Contestants swap the robot's cell between rounds, and this carrier brings it in and out from the rear. Measure y from the robot's front edge, x from the centreline and z from the tray's floor, in mm.

The cell is 15 x 22 x 6 with its front at y 19.1; a foam pad 1 thick, squeezed by 0.3, sits behind it. The tray is 15.4 wide inside, with walls 1 thick that end at y 36. A circuit board covers it at z 7.5, and the solder joints of its sockets reach down to z 7.1 over the cell's front end. The cell needs about 0.8 to swell in the middle, where a pouch bulges most. Ahead of the cell, two sensors stand either side of a gap 5 wide, with their backs at y 18.7 and their tops at z 0.5.

One M1.6 screw enters the floor from above at (0, 44.55). Nothing may pass y 47. The cell's leads leave sideways behind the tray's left wall. Fingers must be able to pull the carrier. Yearly need: 200.

Height is the tight dimension: 7.5 mm, less a 6 mm cell and room to swell. That allows a floor of 0.6 mm, which leaves 0.9 mm above the cell, but only 0.5 mm under the solder joints at its front end, where the pouch bulges less. I print it in PETG, floor on the bed.

The cell must come out with the sled, so a toe 1 mm thick and 3 mm high stands ahead of it. The toe is 4.4 mm wide and passes between the sensors with 0.3 mm each side. Behind the cell, a 1 mm door at y 41.8 holds it through the foam pad.

At y 36 the floor widens from 15 to 17 mm, and these shoulders stop on the ends of the tray's walls. The gap between there and the door lets the leads out.

Two grips 1.6 mm thick run back from the door to y 46.5 for the fingers. Between them a tab 0.8 mm thick takes the screw in a 2 mm hole.

CAD program (FreeCAD, mm):

```python
"""Cell sled. Carries the cell into the tray between its toe and its door; two grips stand out behind the door. Underside on z = 0."""

import FreeCAD as App
import Part
from FreeCAD import Vector

SIDES = (1, -1)  # left, right
M16_CLEAR = 2
TAIL_Y = 46.5
CORNER_R = 0.4
HOUSING_Z = 14.3
CAP_T = 3.2
CAP_SCREWS_Y = (21.8, 44.55)
TRAY_WALL = 1
TRAY_END = 36  # the tray's walls end here, and the cell's leads leave behind them
TRAY_Z = HOUSING_Z + CAP_T
CELL_W = 15
CELL_L = 22
CELL_FRONT = 19.1
SLED_T, DOOR_W, DOOR_T, GRIP_T = 0.6, 17, 1, 1.6
TAB_T = 0.8  # behind the door, under the screw's head
TOE = (4.4, 1, 3)  # stands ahead of the cell, between the opponent sensors, and draws it out
PAD_T = 1
PAD_SQUEEZE = 0.3
DOOR_Y = CELL_FRONT + CELL_L + PAD_T - PAD_SQUEEZE
SLED_SCREW = (0, CAP_SCREWS_Y[1])
BOARD_Z = 25


def box_from_front(width, length, height, y, x=0):
    """Box on z = 0, centred on x, with its front at y."""
    return Part.makeBox(width, length, height, Vector(x - width / 2, y, 0))


door_h = BOARD_Z - TRAY_Z

half_w = CELL_W / 2
outline = Part.makePolygon([
    Vector(-half_w + TRAY_WALL, CELL_FRONT, 0),
    Vector(half_w - TRAY_WALL, CELL_FRONT, 0),
    Vector(half_w, CELL_FRONT + TRAY_WALL, 0),
    Vector(half_w, TAIL_Y, 0),
    Vector(-half_w, TAIL_Y, 0),
    Vector(-half_w, CELL_FRONT + TRAY_WALL, 0),
    Vector(-half_w + TRAY_WALL, CELL_FRONT, 0),
])
floor = Part.Face(outline).extrude(Vector(0, 0, SLED_T))
# Shoulders stop on the ends of the tray's walls
shoulders = box_from_front(DOOR_W, DOOR_Y - TRAY_END, SLED_T, TRAY_END)

toe = box_from_front(*TOE, CELL_FRONT - TOE[1])

door = box_from_front(DOOR_W, DOOR_T, door_h, DOOR_Y)
grips = [
    box_from_front(GRIP_T, TAIL_Y - DOOR_Y, door_h, DOOR_Y, s * (DOOR_W - GRIP_T) / 2)
    for s in SIDES
]
door = door.multiFuse(grips).removeSplitter()
grip_corners = [
    e for e in door.Edges
    if abs(abs(e.CenterOfMass.x) - DOOR_W / 2) < 1e-3 and abs(e.CenterOfMass.y - TAIL_Y) < 1e-3
]
door = door.makeFillet(CORNER_R, grip_corners)

tab = box_from_front(DOOR_W - 2 * GRIP_T, TAIL_Y - DOOR_Y, TAB_T, DOOR_Y)

sled = floor.multiFuse([shoulders, toe, door, tab])
sled = sled.cut(Part.makeCylinder(M16_CLEAR / 2, TAB_T + 2, Vector(*SLED_SCREW, -1)))

result = sled.removeSplitter()
Part.show(result)
```
